The last rotating part of a model-car servo takes torque from a pinion and turns the steering horn. z counts up from its lower end, in mm.

- Load: 4.12 N m, with 206 N sideways at the horn.
- Drive: 10-tooth pinion, module 0.4, shift +0.45, 10.4 away, toothed from z 1.85 to 7.7; reduction 4.2. Above it, on the same axis, turns a wheel of radius 6.9.
- Chamber radius: 7.4 below z 1.7, where a fixed lip stands; 8.75 from there to z 7.65; 7.9 above, where the stop tab swings.
- Lower support: two 6 x 12 x 3 bearings on a fixed post, z 0 to 6, outer rings turning.
- Upper bearing: 6 x 13 x 3.5, from z 10.75, fitted over the horn end.
- Seal: 5 x 1 O-ring at z 15.65, in a 7 mm groove.
- Horn: 25-tooth spline, 5.9 across, top at z 20.85, M3 screw.
- Position sensor: 3 mm split shaft from below, its springy flats 2.04 apart, tip at z 8.45.
- End stops at ±90 degrees: fixed walls, radius 6.7 to 7.6, above z 7.65.
- Yearly need: 1,500.

With 490 N on the teeth, gear, stop tab and spline are one piece of 16MnCr5. It is turned, milled, hobbed and broached, then case-hardened and ground where it runs.

The pinion and centres fix 42 teeth with -0.45 shift. They are 5.4 mm wide and sit above a 14.4 mm skirt. The lower bearings press into the gear from below, which puts them almost under the tooth load.

The collar above the gear is 6.6 mm across and passes the neighbouring wheel by 0.2 mm. The stop tab is 3 mm wide and ends at radius 7.6, inside the tooth roots at 7.72, so the hob clears it.

Below the spline the neck is 5.3 mm, less than the spline's 5.4 mm root, so the broach runs out freely. Hollowed by the M3 thread, it sees about 157 MPa in torsion. A chamfered 2 mm slot grips the sensor's flats without play.

The part in CadQuery (millimetres):

```python
"""Output shaft."""

import math
import cadquery as cq


class Gear:
    """A 20 degree involute spur gear."""

    def __init__(self, module, teeth, shift, backlash=0, addendum=0.95):
        self.module = module
        self.teeth = teeth
        self.shift = shift
        self.backlash = backlash
        self.addendum = addendum

    @property
    def pitch_r(self):
        return self.module * self.teeth / 2

    @property
    def tip_r(self):
        return self.pitch_r + self.module * (self.addendum + self.shift)

    @property
    def root_r(self):
        return self.pitch_r - self.module * (1.25 - self.shift)


OUTPUT_WHEEL = Gear(0.4, 42, -0.45, 0.035)
TIP_Z = 43.3
LEAD_IN = 0.3
FINE_LEAD_IN = 0.15
THREAD_PITCH = {1.6: 0.35, 2: 0.4, 3: 0.5}
CEILING_Z = 33.2
BEARING_PRESS = 0.01
OUTPUT_Z, SKIRT_D, SKIRT_H, OUTPUT_FACE = 22.45, 14.4, 1.9, 5.4
COLLAR_D, COLLAR_FILLET, NECK_D, NECK_Z, END_PLAY = 6.6, 0.5, 5.3, 37.3, 0.1
SPLINE_D, SPLINE_TEETH, SPLINE_L, SPLINE_ROOT_D, SPLINE_ANGLE, SPLINE_CHAMFER = 5.9, 25, 4.3, 5.4, 90, 0.4  # 25T servo horn
HORN_SCREW_D, HORN_THREAD_DEPTH, HORN_DRILL_DEPTH = 3, 6, 8  # M3 horn screw
UPPER_BEARING, LOWER_BEARING, LOWER_BEARINGS = (6, 13, 3.5), (6, 12, 3), 2
RACE_T = 0.55
BEARING_RELIEF = 0.2
STOP_TAB_R, STOP_TAB_W, STOP_TAB_Z, STOP_TAB_FILLET = 7.6, 3, 32.8, 2
LOWER_SEAT_D = LOWER_BEARING[1] - BEARING_PRESS
LOWER_SEAT_DEPTH, OUTPUT_TOP = LOWER_BEARINGS * LOWER_BEARING[2], SKIRT_H + OUTPUT_FACE
KEY_SLOT_W = 2
KEY_SLOT_L = 4
KEY_SLOT_DEPTH = 8.7


def polar(radius, degrees):
    return radius * math.cos(math.radians(degrees)), radius * math.sin(math.radians(degrees))


def level(z):
    return cq.Workplane("XY", origin=(0, 0, z))


def half_tooth(gear, radius):
    """Half the angle that a tooth fills at a radius, in degrees."""
    pressure = math.radians(20)
    roll = math.acos(min(gear.pitch_r * math.cos(pressure) / radius, 1))
    thickness = math.pi / 2 + 2 * gear.shift * math.tan(pressure) - gear.backlash / gear.module
    return math.degrees(thickness / gear.teeth + math.tan(pressure) - pressure - math.tan(roll) + roll)


def tooth_gaps(gear, height, phase=0.0):
    """The gaps between a gear's teeth; a tooth points along +x, or phase pitches past it."""
    radii = [gear.root_r + (gear.tip_r + 0.02 - gear.root_r) * k / 5 for k in range(6)]
    pitch = 360 / gear.teeth
    near = [polar(r, half_tooth(gear, r)) for r in radii]
    far = [polar(r, pitch - half_tooth(gear, r)) for r in radii]
    gap = (
        cq.Workplane("XY")
        .moveTo(*near[0])
        .spline(near[1:], includeCurrent=True)
        .lineTo(*polar(gear.tip_r + 0.5, pitch / 2))
        .lineTo(*far[-1])
        .spline(far[-2::-1], includeCurrent=True)
        .threePointArc(polar(gear.root_r, pitch / 2), near[0])
        .close()
        .extrude(height)
        .val()
    )
    return (
        cq.Workplane("XY")
        .polarArray(0, pitch * phase, 360, gear.teeth)
        .eachpoint(lambda loc: gap.moved(loc))
    )


def spline_points():
    """The corners of the spline's V teeth, which fill half the pitch at half their depth; the blank's diameter tops them."""
    pitch, flank, root_r = 360 / SPLINE_TEETH, math.radians(SPLINE_ANGLE / 2), SPLINE_ROOT_D / 2
    apex_r = (SPLINE_D + SPLINE_ROOT_D) / 4 * math.sin(flank + math.radians(pitch / 4)) / math.sin(flank)
    foot = math.degrees(math.asin(apex_r * math.sin(flank) / root_r) - flank)
    return [polar(r, pitch * k + a) for k in range(SPLINE_TEETH) for r, a in ((root_r, -foot), (apex_r, 0), (root_r, foot))]


def tapped_hole(d, thread_depth, drill_depth, z):
    """A blind tapped hole that points down from a height, with its drill point."""
    core_r = (d - THREAD_PITCH[d]) / 2
    point = core_r / math.tan(math.radians(70))
    return (
        cq.Workplane("XZ", origin=(0, 0, z))
        .polyline([(0, 0), (0, -drill_depth), (core_r, point - drill_depth), (core_r, -thread_depth), (d / 2, -thread_depth), (d / 2, 0)])
        .close()
        .revolve(360, (0, 0, 0), (0, 1, 0))
    )


tip, journal, neck = TIP_Z - OUTPUT_Z, CEILING_Z - OUTPUT_Z, NECK_Z - OUTPUT_Z
tab_top = STOP_TAB_Z - OUTPUT_Z

# gear blank and the stop tab on it
tab = (
    level(OUTPUT_TOP)
    .circle(COLLAR_D / 2)
    .extrude(tab_top - OUTPUT_TOP)
    .union(
        level(OUTPUT_TOP)
        .center(OUTPUT_WHEEL.root_r / 2, 0)
        .rect(OUTPUT_WHEEL.root_r, STOP_TAB_W)
        .extrude(tab_top - OUTPUT_TOP)
    )
    .edges("|Z")
    .edges("<X")
    .fillet(STOP_TAB_FILLET)
)
shaft = (
    level(SKIRT_H)
    .circle(OUTPUT_WHEEL.tip_r)
    .extrude(OUTPUT_FACE)
    .union(tab)
    .edges(cq.selectors.BoxSelector((-8, -8, OUTPUT_TOP - 0.1), (8, 8, OUTPUT_TOP + 0.1), boundingbox=True))
    .fillet(COLLAR_FILLET)
    .cut(level(OUTPUT_TOP).circle(OUTPUT_WHEEL.tip_r + 1).circle(STOP_TAB_R).extrude(journal))
)

# teeth, skirt, collar, journal and the neck that the seal runs on
shaft = (
    shaft.edges("%CIRCLE")
    .edges(cq.selectors.RadiusNthSelector(-1))
    .chamfer(FINE_LEAD_IN)
    .cut(tooth_gaps(OUTPUT_WHEEL, OUTPUT_TOP, 0.5))
    .union(level(0).circle(SKIRT_D / 2).extrude(SKIRT_H).faces("<Z").edges().chamfer(FINE_LEAD_IN))
    .union(level(tab_top).circle(COLLAR_D / 2).extrude(journal - END_PLAY - tab_top))
    .union(level(0).circle(UPPER_BEARING[0] / 2).extrude(neck).faces(">Z").edges().chamfer(LEAD_IN))
    .union(level(0).circle(NECK_D / 2).extrude(tip - SPLINE_L))
)

# spline and the thread of the horn screw
spline = (
    level(tip - SPLINE_L)
    .circle(SPLINE_D / 2)
    .extrude(SPLINE_L)
    .faces(">Z")
    .edges()
    .chamfer(SPLINE_CHAMFER)
    .intersect(level(tip - SPLINE_L).polyline(spline_points()).close().extrude(SPLINE_L))
)
shaft = (
    shaft.union(spline)
    .cut(tapped_hole(HORN_SCREW_D, HORN_THREAD_DEPTH, HORN_DRILL_DEPTH, tip))
    .faces(">Z")
    .edges("%CIRCLE")
    .edges(cq.selectors.RadiusNthSelector(0))
    .chamfer(FINE_LEAD_IN)
)

# seat of the lower bearings, and the sensor's slot with its lead-in
relief_z = LOWER_SEAT_DEPTH + BEARING_RELIEF
shaft = (
    shaft.cut(level(0).circle(LOWER_SEAT_D / 2).extrude(LOWER_SEAT_DEPTH))
    .faces("<Z")
    .edges("%CIRCLE")
    .edges(cq.selectors.RadiusNthSelector(0))
    .chamfer(LEAD_IN)
    .cut(level(0).circle(LOWER_BEARING[1] / 2 - RACE_T).extrude(relief_z))
    .cut(level(0).slot2D(KEY_SLOT_L, KEY_SLOT_W).extrude(KEY_SLOT_DEPTH))
    .edges(cq.selectors.BoxSelector((-KEY_SLOT_L, -KEY_SLOT_W, relief_z - 0.1), (KEY_SLOT_L, KEY_SLOT_W, relief_z + 0.1), boundingbox=True))
    .chamfer(LEAD_IN)
)

result = shaft
```
